A wall is needed between the robot bay and the measuring bay of a wafer station. It is clamped between two bolted frames. Heights are from the floor, widths from the centreline.

- The frames span 535 each side, from 30 to 1,908 high. M8 bolts pass through their posts 515 out, at 250, 1,000 and 1,795.
- The robot's axis stands 280 in front. A wafer swings round it at radius 300, anywhere from 920 to 1,300 high. The arm also reaches straight through on the centreline; its end is 104 wide and comes down to 865.
- The rear bay's filtered air comes through this wall too, so give it a generous way.
- The main loom passes on the centreline at 110 high in a grommet strip for a slot 240 x 36, long side level. Single grommets for 22.5 holes sit 455 left at 1,360 and 1,828, and 455 right at 1,828.

It carries no load but the clamping. 40 a year.

The wall only divides and is held by six bolts, so a flat 2 mm sheet of 5052 does. Laser cutting makes the outline and every hole in one operation, with no bends.

The opening is the real choice. At the wall the wafer's circle is √(300² - 280²) = 108 each side of the centreline, and the wafer itself is 150 each side when it goes through. Arm and wafer together need heights from 865 to 1,300. I open 320 each side, from 805 to 1,340. That leaves 60 below and 40 above the moving parts, and gives the air 0.34 m². Corners are rounded to 30.

The bolt holes are 9 mm for M8. The loom's slot and the three 22.5 holes follow their grommets, which keep the cables off the cut edges.

CAD program (CadQuery, mm):

```python
"""Partition."""

import cadquery as cq

CLEAR = {2.5: 2.9, 3: 3.4, 4: 4.5, 5: 5.5, 6: 6.6, 8: 9, 10: 11, 12: 13, 16: 17}
PANEL_HOLE = 22.5
CABLE_SLOT = (240, 36)
HALF_W, SILL_Z, TOP_Z = 535, 30, 1908
TUBE = 40
FRONT_DEPTH = 680
PARTITION_T = 2
POST_X = HALF_W - TUBE / 2
MID_Z = 800
JOIN_Z = (250, 1000, 1795)  # bolts between the bays
HATCH = ((-320, 320), (MID_Z + 5, 1340))  # opening between the bays
DUCT_AT = (0, 110)  # cable way between the bays
PARTITION_HOLES = [(-455, 1360), (-455, 1828), (455, 1828)]


def block(xs, zs, r):
    """A plate of the partition's thickness with rounded corners."""
    return (
        cq.Workplane("XZ", origin=(0, FRONT_DEPTH, 0))
        .pushPoints([(sum(xs) / 2, sum(zs) / 2)])
        .rect(xs[1] - xs[0], zs[1] - zs[0])
        .extrude(-PARTITION_T)
        .edges("|Y")
        .fillet(r)
    )


result = (
    block((-HALF_W, HALF_W), (SILL_Z, TOP_Z), 3)
    .cut(block(*HATCH, 30))
    .pushPoints([DUCT_AT])
    .slot2D(*CABLE_SLOT)
    .cutBlind(-PARTITION_T)
    .pushPoints(PARTITION_HOLES)
    .hole(PANEL_HOLE)
    .pushPoints([(x, z) for x in (-POST_X, POST_X) for z in JOIN_Z])
    .hole(CLEAR[8])
)
```
